- Joins two thin brass half-spheres into one globe, from inside and out of sight.
- Datum: the globe's centre and equator plane, where the two rims butt.
- Inside radius of both halves: 74.3 mm, and truly spherical, so the space narrows away from the equator.
- Each rim has a groove outside that leaves 0.4 mm of wall; it needs backing.
- The part goes into one half first and is glued, then the other half is pushed on and glued.
- It passes a finger's push, under 1 N at the equator, from one half to the other, and 25 N in a knock.
- The globe must stay in balance on a leaning axis, against about 5 Nmm of friction.
- Dry rooms; 2,000 a year.

A cylinder has to fit inside a sphere. At 5 mm from the equator the shells' inside radius has shrunk from 74.3 to 74.13 mm. A band 10 mm wide therefore gets an outside radius of 74.1 mm: its edges just enter, and the glue line is 0.2 mm thick at the rims.

Five millimetres of lap in each half gives about 2,300 mm² of glue, so 25 N is only 0.01 MPa.

The band is rolled from brass C260 strip, 0.5 mm thick, the same metal as the shells. It stays an open hoop with a gap of 1°, about 1.3 mm, so it needs no joint and can give a little on the way in. The gap lacks about 0.05 g at 74 mm, or 0.04 Nmm, far below the friction that holds the globe still.

The part in FreeCAD (millimetres):

```python
"""Equator band."""

import FreeCAD as App
import Part
from FreeCAD import Vector

globe_r = 75
wall = 0.7  # as turned true after spinning
band_w, band_t, band_sweep, glue_gap = 10, 0.5, 359, 0.2  # the rims butt over a glued band
band_r = globe_r - wall - glue_gap

section = Part.Face(Part.makePolygon([
    Vector(band_r - band_t, 0, -band_w / 2),
    Vector(band_r, 0, -band_w / 2),
    Vector(band_r, 0, band_w / 2),
    Vector(band_r - band_t, 0, band_w / 2),
    Vector(band_r - band_t, 0, -band_w / 2),
]))

result = section.revolve(Vector(0, 0, 0), Vector(0, 0, 1), band_sweep)
Part.show(result)
```
